- Closes the top of an upright thruster tunnel in the side of an underwater vehicle's nose. It keeps hands and weed off the propeller and keeps the thruster cartridge in.
- Datum: tunnel axis, at the cartridge's mid-plane; z up.
- Tunnel bore 86.6 mm. A keyway 14.6 mm wide reaches 49 mm from the axis on the inboard side.
- The cartridge is 86 mm across, 79 mm inside, and its rim is at z = 22. In its middle the motor's cone, 41 mm across, stands up to z = 36; the propeller's blades turn below about z = -7. It pushes up with 35 N when thrust reverses. These printed neighbours scatter by about 0.4 mm together.
- Two screw seats at z = 58, 48.5 mm from the axis, 45° fore and aft of inboard, in pockets of 6.3 mm radius, for 3.5 mm tapping screws.
- The nose's surface crosses the axis at z = 51 and falls outboard at 33°; the grille must continue it.
- Sea water; 20 a year.

The top has to follow a sloping hull while the bottom fits a round bore. That makes every height different, which printing in PA12 powder handles without a tool. It is painted like the nose.

A sleeve, 86 mm outside with a 2.7 mm wall, enters the bore with 0.3 mm of play and also fills the keyway. It stops at z = 22.5, 0.5 mm above the cartridge. That is more than the 0.4 mm scatter, so the two ears always seat first and the screws never bend the grille. The cartridge can move by that gap when thrust reverses.

The bars are 2 mm wide at 11.8 mm pitch, six each way and turned 45°. They leave 9.8 mm squares, about 69% open. They are up to 9 mm deep under the surface, for stiffness with little blockage. The screw heads sit deep in the ears, on 3 mm of floor.

The squares are sized for fingers, not only for hands. On the outboard side the blades turn only about 35 mm below the surface. ISO 13857 asks for 25 mm behind squares of up to 10 mm. Four bars each way would leave more open, but a finger passes their 14.7 mm squares, and behind those it asks for 120 mm, 85 mm more than there is. The 0.2 mm below the limit is for the print's scatter.

CAD program (CadQuery, mm):

```python
"""Starboard grille."""

from math import cos, radians, sin
import cadquery as cq

NOSE_FROM = -330
NOSE_TO = -0.5
NOSE_R = 105
NOSE_AFT_R = 102
NOSE_TAPER_FROM = -180
NOSE_PITCH = 15  # between the sections below
CHEEK = [0, 0, 0, 2, 5, 10, 17, 25, 33, 42, 50, 55, 58, 58, 57, 54, 47, 32, 13, 3, 0, 0, 0]  # bulge beyond the round
CHEEK_TIP_R, CHEEK_TIP_Z = 17, 11
SECTION_ANGLES = (0, 4, 8, 12, 16, 21, 27, 34, 42, 50, 58, 66, 74, 82, 90)
CHEEK_X = 115
CHEEK_Y = -139
TUNNEL_R = 41
BAR_W, BAR_PITCH, BAR_DEPTH, BAR_ANGLE = 2, 11.8, 9, 45  # squares under 10 keep fingers off the blades
LINER_R = 43
LINER_L = 44
LINER_ROOM = 0.5  # under a screwed grille: more than shells, liner and grille scatter together, so its ears seat first
KEY_W = 14
KEY_R = 48.7
EAR_AT, EAR_R, EAR_Z = 48.5, 6, 58  # a screwed grille's ears
PLAY = 0.3  # between printed pieces
FLOOR = 3  # under a screw's head
CLEAR = {3: 3.4, 3.5: 4, 4: 4.5, 4.2: 4.7, 5: 5.5, 6: 6.6}


def radial(angle, y, r):
    """On the hull at that angle from port."""
    return cq.Vector(r * cos(radians(angle)), y, r * sin(radians(angle)))


def grille_cells(r):
    """The openings between a grille's bars."""
    cells = cq.Workplane("XY").circle(r).extrude(200)
    for turn in (BAR_ANGLE, BAR_ANGLE + 90):
        bars = (
            cq.Workplane("XY")
            .transformed(rotate=(0, 0, turn))
            .rarray(BAR_PITCH, 1, 6, 1)
            .rect(BAR_W, 3 * r)
            .extrude(200)
        )
        cells = cells.cut(bars)
    return cells


def behind_bars(skin, r):
    """The clear bore along z, up to the bars that lie under the skin."""
    return cq.Workplane("XY").circle(r + PLAY).extrude(200).intersect(skin.translate((0, 0, -BAR_DEPTH)))


EARS = [(EAR_AT * cos(radians(a)), EAR_AT * sin(radians(a))) for a in (135, 225)]


def screwed_grille(skin):
    """Plug that closes a tunnel flush with the skin and holds the liner in."""
    plug = cq.Workplane("XY", origin=(0, 0, LINER_L / 2 + LINER_ROOM)).circle(LINER_R).extrude(150)
    key = (
        cq.Workplane("XY", origin=(0, 0, LINER_L / 2 + LINER_ROOM))
        .center(-KEY_R / 2, 0)
        .rect(KEY_R, KEY_W)
        .extrude(150)
    )
    ears = cq.Workplane("XY", origin=(0, 0, EAR_Z)).pushPoints(EARS).circle(EAR_R).extrude(80)
    seats = cq.Workplane("XY", origin=(0, 0, EAR_Z + FLOOR)).pushPoints(EARS)
    return (
        plug.union(key)
        .union(ears)
        .intersect(skin)
        .cut(behind_bars(skin, TUNNEL_R - 1))
        .cut(grille_cells(TUNNEL_R - 1))
        .cut(seats.circle(7.4 / 2).extrude(80))
        .cut(seats.circle(CLEAR[3.5] / 2).extrude(-4))
    )


def cheek_share(angle):
    """How much of the bulge stands at that angle: flat flanks from the round hull to a blunt tip."""
    tip_x = NOSE_R + max(CHEEK) - CHEEK_TIP_R
    reach = lambda p: max(NOSE_R, tip_x * cos(radians(p)) + CHEEK_TIP_Z * sin(radians(p)) + CHEEK_TIP_R)
    radius = min(reach(p) / cos(radians(angle - p)) for p in range(91) if abs(angle - p) < 80)
    return (radius - NOSE_R) / max(CHEEK)


def nose_body():
    """The port half of the nose."""
    angles = [-a for a in reversed(SECTION_ANGLES[1:])] + list(SECTION_ANGLES)
    sections = []
    for k, bulge in enumerate(CHEEK):
        y = min(NOSE_FROM + k * NOSE_PITCH, NOSE_TO)
        r = NOSE_R + (NOSE_AFT_R - NOSE_R) * max(0, 1 - y / NOSE_TAPER_FROM) ** 2
        points = [radial(a, y, r + bulge * cheek_share(abs(a))) for a in angles]
        outline = cq.Edge.makeSpline(points, [cq.Vector(1, 0, 0), cq.Vector(-1, 0, 0)], parameters=angles)
        sections.append(cq.Wire.assembleEdges([outline, cq.Edge.makeLine(points[-1], points[0])]))
    return cq.Workplane(obj=cq.Solid.makeLoft(sections))


port_grille = screwed_grille(nose_body().translate((-CHEEK_X, -CHEEK_Y, 0)))

result = port_grille.mirror("YZ")
```
